- Lower shell of a plug-in battery for a hand tool: it closes the pack, steadies the cells' feet and anchors two latches.
- Datum: the centre of the handle's rim; up is plus.
- Upper shell: outline 51 x 53 mm at -21, corners 11 mm, drawn in by 1.5° a side above that; walls 2 mm. The joint lies at -12 and dips to -20.5 in the middle of each 53 mm-apart side. Four screw bosses with pilot holes start at -12, at ±16.6 and ±17.6 mm.
- Cells: three, 18.4 mm across, in a triangle of 18.6 mm pitch. Straps under them lie at -26.6. A 2 mm foam pad below should be squeezed to 1.4 mm.
- Latches: strips 18 x 1.8 mm, inner faces 22.1 mm from the middle, with buttons that the joint dips round. Ears hang them under the upper shell's deck and carry the pull. On each outer face a lug 6 mm wide stands out 1.4 mm, from -21.8 to -20.7; the upper shell shuts it in. Grip their tails below -22, without screws.
- Loads: 100 N pull on the foot; a 1 m drop.
- The tool stands on this part. Flame-retardant.
- 50,000 a year.

The shell must survive a drop and resist flame, so it is PC-ABS V0, injection moulded, with walls of 2 to 2.3 mm. They thin to 1.2 to 1.3 mm round the screw wells, and to 0.96 mm outside the small pockets for the latches' lugs.

The foam fixes the floor at -28 and the 2 mm wall the bottom at -30. Six ribs hold the cells' feet at 9.25 mm radius, 0.05 mm clear of the cans, and a 3 mm pin fills the gap between the three. A cone at the top of the ribs leads the cells in.

The 100 N pull divides into 25 N on each of four screws. They enter from below through deep wells. Their heads seat at -14.5 on 2.5 mm of plastic, which leaves 7 mm of a 9.5 mm screw in the upper shell. Small ribs stand 2.5 mm above the joint and centre that shell.

Each latch tail is pushed into a 6 mm deep socket that tapers by half a degree, so it wedges without a fastener. Four feet, 0.8 mm high, surround the wells and carry the tool on the bench.

The part in CadQuery (millimetres):

```python
"""Pack base, the battery's lower shell. The origin is the centre of the handle's rim, and z points up."""

import math
import cadquery as cq

DRAFT = 1.5
CLEAR_D = 3.2
FOOT, FOOT_CORNER, FOOT_HEIGHT, FOOT_WIDEST, PACK_WALL = (51, 53), 11, 30, -21, 2
BAND = -12
LOBE = 21
CELL_PITCH = 18.6
CELLS = [(CELL_PITCH / math.sqrt(3) * math.cos(a), CELL_PITCH / math.sqrt(3) * math.sin(a)) for a in map(math.radians, (120, -120, 0))]
CRADLE_R, CELL_PIN = 9.25, (1.5, 1.4, 8)  # ribs round the cells' feet, and the pin between the cells: radius at root and tip, length
PAD_Z = PACK_WALL - FOOT_HEIGHT
PACK_SCREWS, PACK_SCREW_SEAT = 3, -14.5  # how far outside the centres of the foot's corners
LATCH_Y = 22.1
LATCH_T = 1.8
LATCH_W = 18
LATCH_ROOT = -22
LATCH_LUG = (3, 1.4)  # half width and height; the pack's top shuts it in


def turned(profile):
    """A profile (radius, z) revolved about Z."""
    return cq.Workplane("XZ").polyline(profile).close().revolve(360, (0, 0, 0), (0, 1, 0))


def block(x0, x1, y0, y1, z0, z1, draft=1):
    """A box that narrows from z0 toward z1."""
    return (
        cq.Workplane("XY", origin=((x0 + x1) / 2, (y0 + y1) / 2, z0))
        .rect(x1 - x0, y1 - y0)
        .extrude(z1 - z0, taper=draft)
    )


def rounded_rect(length, width, radius):
    return cq.Sketch().rect(length, width).vertices().fillet(radius)


def foot_form():
    widest = cq.Workplane("XY", origin=(0, 0, FOOT_WIDEST))
    outline = rounded_rect(*FOOT, FOOT_CORNER)
    upper = widest.placeSketch(outline).extrude(-FOOT_WIDEST, taper=DRAFT)
    lower = (
        cq.Workplane("XY", origin=(0, 0, FOOT_WIDEST))
        .placeSketch(outline)
        .extrude(-(FOOT_HEIGHT + FOOT_WIDEST), taper=2.5)
    )
    return upper.union(lower).faces("<Z").edges().fillet(2.5)


def below_band():
    """All under the joint of the pack's shells, which dips round the buttons."""
    return (
        cq.Workplane("XZ")
        .moveTo(0, FOOT_WIDEST + 0.5)
        .radiusArc((14, BAND - 2.5), -19.5)
        .tangentArcPoint((LOBE, BAND), relative=False)
        .lineTo(70, BAND)
        .lineTo(70, -70)
        .lineTo(0, -70)
        .mirrorY()
        .extrude(70, both=True)
    )


def corners():
    """The foot's four corners, at their screws, with x pointing outward."""
    return [
        cq.Location((x * (FOOT[0] / 2 - FOOT_CORNER), y * (FOOT[1] / 2 - FOOT_CORNER), 0), (0, 0, 1), math.degrees(math.atan2(y, x)))
        * cq.Location((PACK_SCREWS, 0, 0))
        for x in (1, -1)
        for y in (1, -1)
    ]


def pack_base_room():
    floor, (length, width) = PACK_WALL - FOOT_HEIGHT, FOOT
    room = (
        cq.Workplane("XY")
        .placeSketch(rounded_rect(length - 4.2, width - 4.2, FOOT_CORNER - 2.1))
        .extrude(floor, taper=0.6)
    )
    # the latches' tails wedge in these sockets
    socket = block(-LATCH_W / 2 - 1.5, LATCH_W / 2 + 1.5, LATCH_Y - 2.2, width / 2, floor, LATCH_ROOT)
    tail = block(-LATCH_W / 2, LATCH_W / 2, LATCH_Y, LATCH_Y + LATCH_T, LATCH_ROOT, floor, 0.52)
    lug = block(-LATCH_LUG[0] - 0.3, LATCH_LUG[0] + 0.3, LATCH_Y, LATCH_Y + LATCH_T + LATCH_LUG[1] + 0.25, FOOT_WIDEST + 2, LATCH_ROOT)
    for angle in (0, 180):
        room = room.cut(socket.rotate((0, 0, 0), (0, 0, 1), angle))
        room = room.union(tail.rotate((0, 0, 0), (0, 0, 1), angle))
        room = room.union(lug.rotate((0, 0, 0), (0, 0, 1), angle))
    return room


def pack_screw_wells():
    bottom = -FOOT_HEIGHT - 1
    well = turned([(0, bottom), (3.1, bottom), (2.9, PACK_SCREW_SEAT), (CLEAR_D / 2, PACK_SCREW_SEAT), (CLEAR_D / 2, BAND), (0, BAND)])
    return [well.val().moved(place) for place in corners()]


base = foot_form().intersect(below_band()).cut(pack_base_room())

# screw bosses, the ribs that tie them and set the top, and feet
boss_parts = [
    turned([(0, PAD_Z), (4.35, PAD_Z), (4.1, BAND), (0, BAND)]),
    block(3, 6.6, -0.7, 0.7, PAD_Z, BAND - 1, 0.6),
    block(3.6, 5.6, -0.5, 0.5, BAND - 1, BAND + 2.5),
    turned([(0, -FOOT_HEIGHT - 0.8), (4, -FOOT_HEIGHT - 0.8), (4.8, -FOOT_HEIGHT), (0, -FOOT_HEIGHT)]),
]
for place in corners():
    for part in boss_parts:
        base = base.union(part.val().moved(place))
for well in pack_screw_wells():
    base = base.cut(well)

# the cradle's ribs, and their lead-in
lead_in = turned([(0, LATCH_ROOT - 2), (CRADLE_R - 0.2, LATCH_ROOT - 2), (CRADLE_R + 0.7, LATCH_ROOT), (0, LATCH_ROOT)])
for k, angle, reach in ((0, 90, 11), (0, 180, 18.2), (1, -90, 11), (1, 180, 18.2), (2, 40, 16.9), (2, -40, 16.9)):
    rib = (
        block(CRADLE_R, reach, -0.65, 0.65, PAD_Z, LATCH_ROOT, 0.6)
        .rotate((0, 0, 0), (0, 0, 1), angle)
        .translate((*CELLS[k], 0))
    )
    for x, y in CELLS:
        rib = rib.cut(lead_in.translate((x, y, 0)))
    base = base.union(rib)

root, tip, length = CELL_PIN
base = base.union(turned([(0, PAD_Z), (root, PAD_Z), (tip, PAD_Z + length), (0, PAD_Z + length)]))

result = base
```
